A rice dispenser's feed gearbox hangs on an upright wall between two side frames. Design that wall; 1,500 a year.

Datum: midway between the two feed shafts, on the wall's front face; x right seen from the front, z up, mm.
- Side frames: inner faces at x ±172. M4 screws come from outside, 12 behind the datum face, at z −134, 11 and 156. No spanner reaches inside.
- Gearbox on the rear face, about 7 kg: M5 screws from the front at (±76, 40), (77, −45), (−62, −50).
- Two 40 mm sleeves of the gearbox pass forward at (±36, 0). They alone set the position of a heated tub in front.
- The tub's M4 studs pass at (±102, −19) and (±135, 151).
- A 56 mm motor passes forward at (0, −103.25).
- An M4 earth screw from the front at (−140, −69).
- A jammed shaft reacts with 8.7 N m. Warm, steamy air.

The wall must hold 7 kg and 8.7 N m without locating anything twice. I laser-cut it from 2 mm stainless 304 and fold a 20 mm flange backward along each side. The flanges give the side screws a face and stiffen the 326 mm height. Clinch nuts pressed into them take the M4 screws, since nobody can hold a nut inside; another takes the earth screw.

The sleeves set the tub's position, so the wall must not, and its holes there are loose: 41 mm round the 40 mm sleeves, 5 mm round the M4 studs. The motor gets 58 mm, 1 mm clear all round. That hole ends about 15 mm above the lower edge, which leaves a continuous strip from flange to flange. The gearbox screws have normal 5.5 mm holes. Two bends and one cut blank need no special tool.

CAD program (FreeCAD, mm):

```python
"""Bulkhead. The origin lies midway between the feed shafts, 206 in front of the wall's front face; x right, y backward, z up."""

import math
import FreeCAD as App
import Part
from FreeCAD import Vector

BACK = Vector(0, 1, 0)
SIDES = (-1, 1)
PLATE = 2
CLEAR, CORED_HOLE = {3: 3.4, 4: 4.5, 5: 5.5, 6: 6.6}, 5  # clearance holes
CLINCH = {3: (4.2, 6.3, 1.5), 4: (5.4, 7.9, 2)}  # self-clinching nuts: hole, body and height
UPRIGHT_X = 172
BULKHEAD_Y = 206
BULKHEAD_ZS = (822, 1148)
SCREW_X = 36
SCREW_Z = 969
MODULE = 1.5
SCREW_TEETH = 48
PINION_TEETH = 36
GLAND_D = 40
STUBS_AT = [(-SCREW_X, 0), (SCREW_X, 0)]  # the feed shafts, across and down from midway between them
IDLER_AT = (SCREW_X, MODULE * (SCREW_TEETH + PINION_TEETH) / 2)
PINION_AT = (0, IDLER_AT[1] + math.sqrt((MODULE * PINION_TEETH) ** 2 - SCREW_X**2))
GEARBOX_BOLTS = [(-76, -40), (76, -40), (77, 45), (-62, 50), (42, 115), (-36, 110)]
FEED_MOTOR = dict(d=56, gear=61.5, can_d=52, can=92, shaft=12, out=32, flat=25, boss=32, boss_h=4, circle=44, thread=5, deep=10)


def holes(places, d, way=BACK, depth=12):
    """A hole under each screw's head."""
    return [Part.makeCylinder(d / 2, depth + 0.5, p - way * depth, way) for p in places]


def clinch_holes(seats, thread, way=BACK):
    return holes(seats, CLINCH[thread][0], way, PLATE + 0.5)


def on_gearbox(places):
    """Points on the wall's back face, given across and down from midway between the feed shafts."""
    return [Vector(x, BULKHEAD_Y + PLATE, SCREW_Z - y) for x, y in places]


low, high = BULKHEAD_ZS
bend_x = UPRIGHT_X - 2 * PLATE
bend_y = BULKHEAD_Y + 2 * PLATE
flange_y = BULKHEAD_Y + 20


def line(x0, y0, x1, y1):
    return Part.LineSegment(Vector(x0, y0, low), Vector(x1, y1, low)).toShape()


def bend(s, radius):
    """A quarter turn from the wall into the flange on one side."""
    c = radius * math.sqrt(0.5)
    return Part.Arc(
        Vector(s * bend_x, bend_y - radius, low),
        Vector(s * (bend_x + c), bend_y - c, low),
        Vector(s * (bend_x + radius), bend_y, low),
    ).toShape()


def flange(s):
    """The outline of the flange on one side, from the wall's front face round to its back face."""
    outer, inner = s * UPRIGHT_X, s * (UPRIGHT_X - PLATE)
    return [
        bend(s, 2 * PLATE),
        line(outer, bend_y, outer, flange_y),
        line(outer, flange_y, inner, flange_y),
        line(inner, flange_y, inner, bend_y),
        bend(s, PLATE),
    ]


# the section of the folded sheet
front = line(-bend_x, BULKHEAD_Y, bend_x, BULKHEAD_Y)
back = line(bend_x, BULKHEAD_Y + PLATE, -bend_x, BULKHEAD_Y + PLATE)
section = Part.Face(Part.Wire([front] + flange(1) + [back] + flange(-1)[::-1]))
wall = section.extrude(Vector(0, 0, high - low))

WELL_STUDS = [Vector(s * x, BULKHEAD_Y + PLATE, z) for x, z in ((102, 950), (135, 1120)) for s in SIDES]

cuts = holes(on_gearbox(STUBS_AT), GLAND_D + 1)
cuts += holes(WELL_STUDS, CORED_HOLE)  # wide, since the sleeves place the tub
cuts += holes(on_gearbox([PINION_AT]), FEED_MOTOR["d"] + 2)
cuts += holes(on_gearbox(GEARBOX_BOLTS[:4]), CLEAR[5])
for s in SIDES:
    seats = [Vector(s * (UPRIGHT_X - PLATE), BULKHEAD_Y + 12, z) for z in (835, 980, 1125)]
    cuts += clinch_holes(seats, 4, Vector(-s, 0, 0))
cuts += clinch_holes([Vector(-140, BULKHEAD_Y + PLATE, 900)], 4)

result = wall.cut(cuts).translated(Vector(0, 0, -SCREW_Z))
Part.show(result)
```
